Please design the lid that closes a small servo from below and supports its circuit board. Heights are from the seam with the case above, x and y from the case centre, all in mm.

The case is 32.5 x 17 at the seam, with 1.2 walls. The inner half of its walls has a step, 0.6 wide and 0.9 high, to locate the lid. Posts in the case's corners interrupt it: it runs to x = ±11.95 along the long walls and to y = ±4.2 along the short ones. Four 1.6 screws, 25 long under 3 mm heads 1.3 high, enter from below at (±14.4, ±6.65) and must reach 20 above the seam. The heads may not stand out.

The board is 29.4 x 14 with corners notched to 2 from the screws' axes, and its underside lies 4 below the seam. The motor carries its +x end; the lid must carry the other. Components under the board need 1.3. A rubber grommet with a 6.1 x 3.5 neck sits in the -x wall, centred on the seam. The lid may reach 7.5 down. Yearly need: 30,000.

The screw length puts the seats for the heads 5 mm below the seam. The lid is 6.5 mm deep, so each corner has an open notch 1.5 mm high, which hides the 1.3 mm head.

It is moulded in glass-filled nylon, with 1.2 mm walls and a 1 mm floor. That leaves 1.5 mm under the board.

Ledges in the four corners do two jobs. At the lead end they carry the board. At all four they thicken the wall round the screw notch, which would otherwise be under 0.3 mm. The ledges at the motor end stand 0.3 mm lower, so that they do not fight the motor over the board's height.

A tongue, 0.55 mm thick and 0.8 mm high, enters the case's step and locates the lid. The grommet's notch is 5.8 mm wide and open at the seam. It squeezes the rubber by 0.15 mm a side and needs no slide in the mould.

The part in FreeCAD (millimetres):

```python
"""Bottom cover. Heights here are from its underside; the seam with the case is at 6.5."""

import math
import FreeCAD as App
import Part
from FreeCAD import Vector

CASE_L, CASE_W, CORNER_R = 32.5, 17, 1.3
DRAFT, COVER_DRAFT = 0.5, 1
LOW_SEAM = 6.5
SEAM_BREAK = 0.15
WALL = 1.2
INSIDE_R = 0.25
FIT = 0.05  # a side, between case parts
SCREW_X, SCREW_Y, POST_R, POST_BLEND = 14.4, 6.65, 1.75, 0.4
SCREW_CLEAR_D = 1.8
LEAD_IN = 0.3
TONGUE_T, TONGUE_H = 0.55, 0.8
BOTTOM_R, NOTCH_R, NOTCH_H = 0.7, 1.6, 1.5
FLOOR_T, LEDGE_R, LEDGE_PLAY = 1, 2.6, 0.3
MOTOR_Z = 18.3
MOTOR_L = 15
BOARD_T = 0.8
BOARD_Z = MOTOR_Z - MOTOR_L - BOARD_T
GROMMET_NECK_W = 5.8
GROMMET_NECK_H = 3.2
GROMMET_R = 0.6
SCREW_SPOTS = [(i * SCREW_X, j * SCREW_Y) for i in (-1, 1) for j in (-1, 1)]


def lean(height, draft=DRAFT):
    return height * math.tan(math.radians(draft))


def profile(z, points):
    """The edges of a closed outline with rounded square corners, each given as (x, y, radius)."""
    arcs = []
    for k, (x, y, r) in enumerate(points):
        p = Vector(x, y, z)
        before, after = points[k - 1], points[(k + 1) % len(points)]
        u = (Vector(before[0], before[1], z) - p).normalize()
        v = (Vector(after[0], after[1], z) - p).normalize()
        middle = p + (u + v) * (r * (1 - math.sqrt(0.5)))
        arcs.append(Part.Arc(p + u * r, middle, p + v * r).toShape())
    edges = []
    for arc, following in zip(arcs, arcs[1:] + arcs[:1]):
        edges += [arc, Part.makeLine(arc.Vertexes[-1].Point, following.Vertexes[0].Point)]
    return edges


def drafted(start, end):
    """The solid between two profiles whose arcs share their axes."""
    faces = [Part.Face(Part.Wire(start)), Part.Face(Part.Wire(end))]
    for a, b in zip(start, end):
        a0, a1 = a.Vertexes[0].Point, a.Vertexes[-1].Point
        b0, b1 = b.Vertexes[0].Point, b.Vertexes[-1].Point
        if isinstance(a.Curve, Part.Circle):
            faces.append(Part.makeLine(a0, b0).revolve(a.Curve.Center, a.Curve.Axis, 90))
        else:
            faces.append(Part.Face(Part.makePolygon([a0, a1, b1, b0, a0])))
    return Part.makeSolid(Part.Shell(faces))


def rounded(z, x, y, length, width, radius):
    a, b = length / 2, width / 2
    return profile(z, [(x + i * a, y + j * b, radius) for i, j in ((1, -1), (1, 1), (-1, 1), (-1, -1))])


def outline(z, inset=0):
    """The case in plan."""
    return rounded(z, 0, 0, CASE_L - 2 * inset, CASE_W - 2 * inset, CORNER_R - inset)


def corner(z, x, y, radius):
    """One corner, bounded by an arc about its screw."""
    side = 4 * CORNER_R + 2 * radius
    out = 2 * CORNER_R
    return rounded(z, x + math.copysign(out, x), y + math.copysign(out, y), side, side, radius)


def room(z, length, width, post_r, blend=POST_BLEND):
    """A rectangle that goes round the four corner posts."""
    a, b = length / 2, width / 2
    px, py = SCREW_X - post_r, SCREW_Y - post_r
    return profile(z, [
        (a, -py, blend), (a, py, blend), (px, py, post_r),
        (px, b, blend), (-px, b, blend), (-px, py, post_r),
        (-a, py, blend), (-a, -py, blend), (-px, -py, post_r),
        (-px, -b, blend), (px, -b, blend), (px, -py, post_r),
    ])


def lip(z, thickness, height, shorter=0):
    """The stepped lip of the lower seam, on the inner half of the four walls."""
    gap = POST_R + POST_BLEND + LEAD_IN + shorter
    x, y = SCREW_X - gap, SCREW_Y - gap
    bars = [
        Part.makeBox(2 * x, thickness, height, Vector(-x, CASE_W / 2 - WALL, z)),
        Part.makeBox(thickness, 2 * y, height, Vector(CASE_L / 2 - WALL, -y, z)),
    ]
    return bars + [bar.rotated(Vector(0, 0, 0), Vector(0, 0, 1), 180) for bar in bars]


def grommet_notch():
    bottom = LOW_SEAM - GROMMET_NECK_H / 2
    notch = Part.makeBox(4 * WALL, GROMMET_NECK_W, GROMMET_NECK_H,
                         Vector(-CASE_L / 2 - 2 * WALL, -GROMMET_NECK_W / 2, bottom))
    low = [e for e in notch.Edges
           if e.CenterOfMass.z < bottom + 0.01 and abs(e.CenterOfMass.y) > GROMMET_NECK_W / 2 - 0.01]
    return notch.makeFillet(GROMMET_R, low)


# the board's lead end lies on two ledges; those at the motor end stand clear, as the motor carries it there
inset = lean(LOW_SEAM - FLOOR_T, COVER_DRAFT)
room_l, room_w = CASE_L - 2 * WALL, CASE_W - 2 * WALL
hollow = drafted(
    room(LOW_SEAM, room_l, room_w, POST_R),
    room(FLOOR_T, room_l - 2 * inset, room_w - 2 * inset, POST_R + inset, POST_BLEND - inset),
)
hollow = hollow.makeFillet(INSIDE_R, [e for e in hollow.Edges if e.CenterOfMass.z < FLOOR_T + 0.01])
for x, y in SCREW_SPOTS:
    top = BOARD_Z if x < 0 else BOARD_Z - LEDGE_PLAY
    ledge_r = LEDGE_R - lean(top - FLOOR_T, COVER_DRAFT)
    hollow = hollow.cut(drafted(corner(FLOOR_T, x, y, LEDGE_R), corner(top, x, y, ledge_r)))

cover = drafted(outline(LOW_SEAM), outline(0, lean(LOW_SEAM, COVER_DRAFT)))
cover = cover.makeFillet(BOTTOM_R, [e for e in cover.Edges if e.CenterOfMass.z < 0.01])
cover = cover.makeChamfer(SEAM_BREAK, [e for e in cover.Edges if e.CenterOfMass.z > LOW_SEAM - 0.01])
for x, y in SCREW_SPOTS:
    notch_r = NOTCH_R + lean(NOTCH_H, COVER_DRAFT)
    cover = cover.cut(drafted(corner(0, x, y, notch_r), corner(NOTCH_H, x, y, NOTCH_R)))
cover = cover.cut(hollow)
cover = cover.multiFuse(lip(LOW_SEAM, TONGUE_T, TONGUE_H, 2 * FIT)).removeSplitter()
cover = cover.makeChamfer(SEAM_BREAK, [
    e for e in cover.Edges
    if e.CenterOfMass.z > LOW_SEAM + TONGUE_H - 0.01 and e.Length > 2 * WALL
])
cover = cover.cut(grommet_notch())
for x, y in SCREW_SPOTS:
    depth = LOW_SEAM - NOTCH_H
    top_r = (SCREW_CLEAR_D + lean(depth)) / 2
    cover = cover.cut(Part.makeCone(top_r - lean(depth), top_r, depth, Vector(x, y, NOTCH_H)))

result = cover.removeSplitter()
Part.show(result)
```
